- One finger presses this to free the handle of a drive tray; it also holds the handle shut.
- Datum: a 1.5 pin on which it rocks. "Ahead" is toward the user, "down" away from the handle.
- Bearings 10.2 apart carry the pin; the housing's walls are at least 11.0 apart.
- Handle's lip, shut: its holding face runs from 5.9 ahead and 4.8 down to 4.5 ahead and 6.3 down. Closing, the lip comes from ahead and must push past. 25 N may pull it outward.
- Room for the face: from 6.5 to 17 down, up to 10 ahead.
- Housing floor 1.5 behind. Two ledges, 7.4 apart, end 4.2 ahead, with undersides 13.8 down.
- A compression spring, 4.5 across, stands on the floor 11.8 down: 1.7 N at 9.6 long, 1.2 N/mm.
- Cooling air enters through the housing below the pin.
- 10 N finger load, UL 94 V-0, 200,000 a year.

A hollow moulding in V-0 ABS is enough, since the pin and the spring do the hard work.

The catch overlaps the lip by 1.2. Its holding face leans 42 degrees, square to the line to the pin, so a pull on the handle draws the catch straight away from the pin and does not turn the button. Two ramp ribs ahead of it let the closing lip push the button aside.

The face is 10 wide, within the bearings' 10.2, and hangs by two arms from a bar round the pin. The gap of 3.4 between the arms keeps the air path open.

Pressed, it swings 16 degrees until its feet lie flat on the floor. The spring is then about 5 mm shorter than free and gives 6 N at mid-face. Released, the feet rise against the ledges' undersides.

A tapered post, 3.2 across, centres the spring. The bore is 1.7, free on the pin, and comes from side slides in the mould.

CAD program (OpenSCAD, mm):

```openscad
// Button. The pin's axis lies at y = -17.3, z = -12.8; ahead is -y and down is -z.

$fn = 96;
eps = 0.01;

DRAFT = 0.6;
EDGE_R = 0.3;
HALF = 7.3;
BACK_Y = -14.2;
FLOOR_Y = -15.8;
POCKET_Z = -33.3;
STEP_Z = -19.6;
ROOT_R = 1.2;
REST_Z = -26.6;
PIN_PLAY = 0.2;
ROCKER = [-17.3, -12.8];
ROCKER_D = 1.5;
ROCKER_R = 1.8;
PRESS = 16;
GATE_D = 1.2;
BUTTON_HALF = 5;
BUTTON_Y = -27;
BUTTON_Z = -28.8;
BUTTON_WALL = 1.6;
FORK_HALF = 1.7;
FORK_Y = -21.4;
MARK_D = 2;
MARK_DEPTH = 0.15;
ARM_BACK = [[-17.7, -23.3], [-16.5, STEP_Z], [-15.9, -13.5]];
REST_ROOM = 3.4;
HOLLOW_HALF = 2.5;
NECK_HALF = 3.45;
CATCH_HALF = 2.9;
CATCH_Y = -23.5;
CATCH_Z = -17.9;
CATCH_T = 0.9;
CATCH_LAND = 0.4;
RAMP_T = 0.8;
CATCH_LEAN = 42;  // the catch's face is square to the line to the pin, so a pull on the lever cannot turn the button
SPRING_Z = -24.6;
POST_D = 3.2;
POST_H = 1.4;
POST_TAPER = 15;
SPRING_Y = BUTTON_Y + BUTTON_WALL;

BUTTON_HEELS = [
    for (z = [BUTTON_Z, REST_Z])
        [ROCKER[0] + (FLOOR_Y - ROCKER[0] + (z - ROCKER[1]) * sin(PRESS)) / cos(PRESS), z]
];

crest = CATCH_Y - CATCH_LAND;
arm = ROCKER[0] - ROCKER_R;

// How far a drafted side has come in at y.
function draft(y) = (BACK_Y - y) * tan(DRAFT);

// Where the catch's holding face lies at that height.
function catch_y(z) = CATCH_Y + (CATCH_Z - z) * tan(CATCH_LEAN);

// A drafted block, centred on x, from low to high, reaching from the back to y = end.
module span(width, low, high, end, x = 0) {
    height = high - low;
    translate([x, BACK_Y, (low + high) / 2])
        rotate([90, 0, 0])
            linear_extrude(height = BACK_Y - end,
                           scale = [1 - 2 * draft(end) / width, 1 - 2 * draft(end) / height])
                square([width, height], center = true);
}

// Extrudes a (y, z) profile along x, centred.
module across(width) {
    rotate([90, 0, 90])
        linear_extrude(height = width, center = true)
            children();
}

module rounded(r) {
    offset(r = r) offset(delta = -r) children();
}

// The button's hollow, the notches above its feet and the air window between its arms.
module button_room() {
    span(2 * HOLLOW_HALF, POCKET_Z, STEP_Z - BUTTON_WALL, SPRING_Y);
    for (s = [-1, 1])
        span(2 * (HALF - NECK_HALF), REST_Z, REST_Z + REST_ROOM, SPRING_Y, x = s * HALF);
    span(2 * FORK_HALF, SPRING_Z, ROCKER[1] - ROCKER_R, FORK_Y);
}

module side_profile() {
    polygon(concat(
        [[BUTTON_Y, BUTTON_Z]],
        BUTTON_HEELS,
        ARM_BACK,
        [[arm, ROCKER[1]]],
        [for (i = [0 : 24])
            let (a = -90 * i / 24)
            [arm - ROOT_R + ROOT_R * cos(a), STEP_Z + ROOT_R + ROOT_R * sin(a)]],
        [[BUTTON_Y, STEP_Z]]
    ));
    translate(ROCKER) circle(r = ROCKER_R);
}

// the front face's sides and bottom are rounded, not its top
module body() {
    front_half = BUTTON_HALF - draft(BUTTON_Y);
    intersection() {
        across(2 * BUTTON_HALF + 2 * eps)
            intersection() {
                side_profile();
                rounded(EDGE_R)
                    polygon([
                        [BACK_Y, BUTTON_Z],
                        [BACK_Y, 0],
                        [BUTTON_Y, 0],
                        [BUTTON_Y, BUTTON_Z + draft(BUTTON_Y)]
                    ]);
            }
        translate([0, 0, BUTTON_Z - eps])
            linear_extrude(height = -BUTTON_Z)
                rounded(EDGE_R)
                    polygon([
                        [-BUTTON_HALF, BACK_Y],
                        [-front_half, BUTTON_Y],
                        [front_half, BUTTON_Y],
                        [BUTTON_HALF, BACK_Y]
                    ]);
    }
}

module post() {
    translate([0, SPRING_Y - eps, SPRING_Z])
        rotate([-90, 0, 0])
            cylinder(h = POST_H + eps,
                     r1 = POST_D / 2 + eps * tan(POST_TAPER),
                     r2 = POST_D / 2 - POST_H * tan(POST_TAPER));
}

module catch() {
    across(2 * CATCH_HALF)
        polygon([
            [CATCH_Y - CATCH_T, STEP_Z - eps],
            [catch_y(STEP_Z), STEP_Z - eps],
            [catch_y(STEP_Z), STEP_Z],
            [CATCH_Y, CATCH_Z],
            [crest, CATCH_Z],
            [CATCH_Y - CATCH_T, CATCH_Z + CATCH_LAND - CATCH_T]
        ]);
}

module ramp_ribs() {
    toe = crest + STEP_Z - CATCH_Z;
    for (s = [-1, 1])
        translate([s * (CATCH_HALF - RAMP_T / 2), 0, 0])
            across(RAMP_T)
                polygon([
                    [crest, CATCH_Z],
                    [toe, STEP_Z],
                    [toe, STEP_Z - eps],
                    [crest, STEP_Z - eps]
                ]);
}

// round mark on the bar
module mark() {
    translate([0, arm - eps, ROCKER[1]])
        rotate([-90, 0, 0])
            linear_extrude(height = MARK_DEPTH + eps)
                difference() {
                    circle(d = MARK_D);
                    circle(d = GATE_D);
                }
}

module pin() {
    across(2 * BUTTON_HALF + 2 * eps)
        translate(ROCKER) circle(d = ROCKER_D + PIN_PLAY);
}

module button() {
    difference() {
        union() {
            difference() {
                body();
                button_room();
            }
            post();
            catch();
            ramp_ribs();
        }
        mark();
        pin();
    }
}

button();
```
